On a spreader's gate linkage, a 5 mm steel rod must join a 2.5 mm sheet crank arm. The joint has two duties: let the arm turn about 35 degrees relative to the rod, and let the fitter set the rod's length once, on the line, then lock it.

The arm has a 6.2 mm hole. Taking the arm's face as datum, the rod's axis runs parallel to it, 6 mm away. The rod pushes or pulls with up to 236 N and must not slip. Wet salt, hosing and vibration. 20,000 a year.

A small headed pin does both duties. Its 6 mm spigot turns in the arm, and its 10 mm body has a 5.2 mm cross hole through which the rod slides until a screw clamps it.

The screw is an M4 in the end of the body, bearing on the rod. With friction of 0.15 at the screw's tip and at the hole's wall, 236 N needs a clamp force of about 790 N, which an M4 gives easily. An M4 jam nut on the screw, tightened against the end of the body, keeps vibration from slackening it. The body is 14 mm long, so there are over 5 mm of thread above the rod.

A groove 2.7 mm from the shoulder takes a 5 mm E-clip and leaves 0.2 mm of play on the sheet. The rod's 6 mm offset bends the spigot to only about 67 MPa.

At this volume it is cold-headed from C10C wire, which wastes less than turning from bar. Then the groove is rolled, the holes are drilled and tapped, and it is zinc plated.

The model, in CadQuery:

```python
"""Swivel."""

import cadquery as cq

SHEET = 2.5
ROD_D = 5
SWIVEL_D, SPIGOT_D, SWIVEL_L, SWIVEL_BORE = 10, 6, 14, 6

GROOVE, GROOVE_D, SPIGOT_L = (-SHEET - 0.95, -SHEET - 0.2), 5, 5  # for a DIN 6799 clip
TAP_DEPTH = SWIVEL_L - SWIVEL_BORE + 1
SWIVEL_SECTION = [(0, -SPIGOT_L), (SPIGOT_D / 2 - 0.4, -SPIGOT_L), (SPIGOT_D / 2, 0.4 - SPIGOT_L), (SPIGOT_D / 2, 0),
                  (SWIVEL_D / 2 - 0.4, 0), (SWIVEL_D / 2, 0.4), (SWIVEL_D / 2, SWIVEL_L - 0.4), (SWIVEL_D / 2 - 0.4, SWIVEL_L), (0, SWIVEL_L)]

groove = (
    cq.Workplane("XY", origin=(0, 0, GROOVE[0]))
    .circle(SPIGOT_D)
    .circle(GROOVE_D / 2)
    .extrude(GROOVE[1] - GROOVE[0])
)
cross_hole = (
    cq.Workplane("YZ", origin=(0, 0, SWIVEL_BORE))
    .circle((ROD_D + 0.2) / 2)
    .extrude(SWIVEL_D, both=True)
)

swivel = (
    cq.Workplane("XZ")
    .polyline(SWIVEL_SECTION)
    .close()
    .revolve(360, (0, 0), (0, 1))
    .cut(groove)
    .cut(cross_hole)
    .cut(cq.Workplane("XY", origin=(0, 0, SWIVEL_L)).circle(4 / 2).extrude(-TAP_DEPTH))
)

result = swivel
```
